- Turns a motor's power cable from a hole in the casing to run along it, seals it and anchors it.
- Datum: midway between the two M2.5 screws (y = ±13) on the casing's seat, z up, cable leaving toward +x.
- Casing: 12 mm hole at x = −4. From x = 7.5 on, the stator stands 0.4 above the seat.
- Gasket: x = −12.2 to 7.5, 18 wide, R2 corners, 1.5 thick, to be squeezed to 1.2.
- Cable: 7 mm, axis at z = 5.8, four 0.75 mm² cores.
- Crimped on it: a ferrule with a 9.6 × 0.6 flange at x = −2 and a 7.6 mm hexagon up to x = 2.5.
- Rubber bush: x = 2.5 to 7.5, 10.3 across, to be squeezed to 9.6.
- At most 17 mm high. Pull, push and twist on the cable; IP55.
- The cores carry 200 V. The casing's seat is left bare, to earth the cap.
- 20,000 a year.

Every pocket round the cable opens downward, so the cap can be die-cast in A380 to its final size with no machining. The end faces of the flange's slot and the bush's pocket have 1° of draft: square to the cable, they would stand up to 9.6 mm deep with none, and would drag on the die. The slot thus widens from 0.9 mm at its top to 1.2 mm at the gasket's recess, and the room ends 0.2 mm farther back than a square slot would ask, to keep the rib 1 mm thick.

The cap is then tumbled, and painted with its underside masked: the bare face that the screws clamp to the seat earths it.

From back to front, the inside follows the cable. A room 9.4 mm high lets the four cores bend. A 1 mm rib and a slot trap the ferrule's flange with 0.15 mm of play at its top and 0.3 mm at its foot, which takes pull and push. A gabled pocket fits the hexagon, corner up, and takes twist. Next comes a 9.6 mm pocket that squeezes the bush onto the cable as the screws are tightened.

The recess below is 1.2 mm deep, so the cap meets the bare seat when the gasket is at its right squeeze. The nose is cut away by the same 1.2 mm and clears the stator.

The cap is 27.5 × 33 mm and 11.9 high. The screw heads stand in open pockets at the sides.

CAD program (build123d, mm):

```python
"""Power cap."""

import math
from build123d import *

FRAME = 86
CORE_DRAFT = 2
STOCK = 0.5
CAST_R = 1
CLEAR = {2.5: 2.9, 3: 3.4, 4: 4.5, 6: 6.6}  # ISO 273 medium
SQUEEZE = 0.2
CAP_GASKET_T = 1.5
CAP_HEAD_D = 5.2
CAP_DRAFT = 3
END_DRAFT = 1  # on the end faces of the pockets for flange and bush
BUSH_BEAD = (1.4, 1.3)
FERRULE_FLANGE_T = 0.6
FERRULE_PLAY = 0.15
FERRULE_RIB = 1
POWER = dict(x=-68, seat=42.6, front=14, back=13.5, half=16.5, corner=(5, 7), ledge=5.4, high=11.9, lean=4.2, screw=13, head=6.3,
             roof=[(15.7, 5.4), (15, 7.9), (8.3, 11.9)], cable=7, axis=5.8, bush=(2.5, 7.5), bush_d=9.6, bead=False,
             ferrule=(-2, 7.6, 9.6), room=(-9.8, 6, 9.4), hole=(-4, 12, 12), collar=5.2, rib=10, gasket=(-12.2, 7.5, 9))


def slope(length, degrees=CORE_DRAFT):
    return length * math.tan(math.radians(degrees))


def discs(z, diameter, spots=((0, 0),)):
    with BuildSketch(Plane.XY.offset(z), mode=Mode.PRIVATE) as sketch:
        with Locations(*spots):
            Circle(diameter / 2)
    return sketch.sketch


def edges_at(part, z):
    return part.faces().filter_by(Plane.XY).filter_by_position(Axis.Z, z - 0.01, z + 0.01).edges()


def cap_outline(cap, z=0):
    """A cap in plan: the cable leaves toward +x, the back corners are cut off."""
    side = [(cap["front"], cap["half"]), (cap["corner"][0] - cap["back"], cap["half"]), (-cap["back"], cap["half"] - cap["corner"][1])]
    with BuildSketch(Plane.XY.offset(z), mode=Mode.PRIVATE) as outline:
        Polygon(*side, *[(x, -y) for x, y in side[::-1]], align=None)
        fillet(outline.vertices(), CAST_R)
    return outline.sketch


def arch(x, diameter, axis, foot=0):
    """A round-topped outline across the cable."""
    with BuildSketch(Plane.YZ.offset(x), mode=Mode.PRIVATE) as outline:
        r, lean = diameter / 2, slope(axis - foot, 3)
        with BuildLine():
            ThreePointArc((r, axis), (0, axis + r), (-r, axis))
            Polyline((-r, axis), (-r - lean, foot), (r + lean, foot), (r, axis))
        make_face()
    return outline.sketch


def pocket(x, length, diameter, axis):
    """A round-topped pocket that starts at x and has this length at its top; its end faces open downward."""
    top = axis + diameter / 2
    lean = slope(top, END_DRAFT)
    with BuildPart(mode=Mode.PRIVATE) as cut:
        extrude(arch(x - length, diameter, axis), 3 * length)
        with BuildSketch(Plane.XZ):
            Polygon((x - lean, 0), (x + length + lean, 0), (x + length - lean, 2 * top), (x + lean, 2 * top), align=None)
        extrude(amount=diameter, both=True, mode=Mode.INTERSECT)
    return cut.part


def gable(x, flats, axis):
    """An outline across the cable that takes a hexagon, corner up."""
    with BuildSketch(Plane.YZ.offset(x), mode=Mode.PRIVATE) as outline:
        eaves = axis + slope(flats / 2, 30)
        side = [(flats / 2 + slope(eaves), 0), (flats / 2, eaves)]
        Polygon(*side, (0, axis + slope(flats, 30)), *[(-y, z) for y, z in side[::-1]], align=None)
    return outline.sketch


def gasket_outline(cap, grow=0):
    start, end, half = cap["gasket"]
    with BuildSketch(mode=Mode.PRIVATE) as outline:
        with Locations(((start + end) / 2, 0)):
            RectangleRounded(end - start + 2 * grow, 2 * (half + grow), 2 + grow)
    return outline.sketch


cap = POWER

rise, screws = cap["high"] - cap["ledge"], [(0, cap["screw"]), (0, -cap["screw"])]
start, half, high = cap["room"]
anchor, flats, flange = cap["ferrule"]
end = anchor - FERRULE_PLAY - slope(cap["axis"] + flange / 2 + FERRULE_PLAY, END_DRAFT) - FERRULE_RIB  # the rib is thinnest at its foot
with BuildPart(mode=Mode.PRIVATE) as room:
    with BuildSketch():
        with Locations(((start + end) / 2, 0)):
            RectangleRounded(end - start, 2 * half, 1.8)
    extrude(amount=high, taper=3)
    fillet(edges_at(room, high), 1.2)
with BuildPart() as hood:
    with BuildSketch(Plane.YZ) as section:
        Polygon(*cap["roof"], *[(-y, z) for y, z in cap["roof"][::-1]], align=None)
        fillet(section.vertices().filter_by(lambda v: v.Y > cap["ledge"] + 1), 2)
    extrude(amount=cap["front"] + cap["back"], both=True)
    extrude(cap_outline(cap, cap["ledge"]), math.hypot(rise, cap["lean"]), dir=Vector(cap["lean"], 0, rise).normalized(), mode=Mode.INTERSECT)
    extrude(cap_outline(cap), cap["ledge"])
    extrude(cap_outline(cap), cap["high"], taper=CAP_DRAFT, mode=Mode.INTERSECT)
    # Room for the cores, pockets for the ferrule and the bush, way for the cable and recess for the gasket
    add(room.part, mode=Mode.SUBTRACT)
    add(pocket(anchor - FERRULE_PLAY, FERRULE_FLANGE_T + 2 * FERRULE_PLAY, flange + 2 * FERRULE_PLAY, cap["axis"]), mode=Mode.SUBTRACT)
    extrude(arch(anchor, cap["cable"] + 2 * FERRULE_PLAY, cap["axis"]), (start + end) / 2 - anchor, mode=Mode.SUBTRACT)
    extrude(gable(anchor, flats + 2 * FERRULE_PLAY, cap["axis"]), cap["bush"][0] - anchor, mode=Mode.SUBTRACT)
    add(pocket(cap["bush"][0], cap["bush"][1] - cap["bush"][0], cap["bush_d"], cap["axis"]), mode=Mode.SUBTRACT)
    if cap["bead"]:
        extrude(arch(cap["bush"][0], cap["bush_d"] + BUSH_BEAD[0], cap["axis"]), BUSH_BEAD[1], mode=Mode.SUBTRACT)
    extrude(arch(cap["bush"][0], cap["cable"] + 0.6, cap["axis"]), cap["front"], mode=Mode.SUBTRACT)
    extrude(gasket_outline(cap, 0.3), CAP_GASKET_T * (1 - SQUEEZE), taper=5, mode=Mode.SUBTRACT)
    if cap["front"] > cap["bush"][1]:  # the nose clears the stator
        with Locations((cap["bush"][1] - STOCK, 0, 0)):
            Box(FRAME, FRAME, CAP_GASKET_T * (1 - SQUEEZE), align=(Align.MIN, Align.CENTER, Align.MIN), mode=Mode.SUBTRACT)
    extrude(discs(0, CLEAR[2.5] + 2 * slope(cap["head"]), screws), cap["head"], taper=CORE_DRAFT, mode=Mode.SUBTRACT)
    with BuildSketch(Plane.XY.offset(cap["head"])):
        add(discs(0, CAP_HEAD_D, screws))
        if cap["head"] > cap["ledge"]:  # heads that stand above the ledge have open pockets
            for x, y in screws:
                SlotCenterPoint((x, 2 * y), (x, y), CAP_HEAD_D)
    extrude(amount=cap["high"], taper=-CORE_DRAFT, mode=Mode.SUBTRACT)

result = hood.part
```
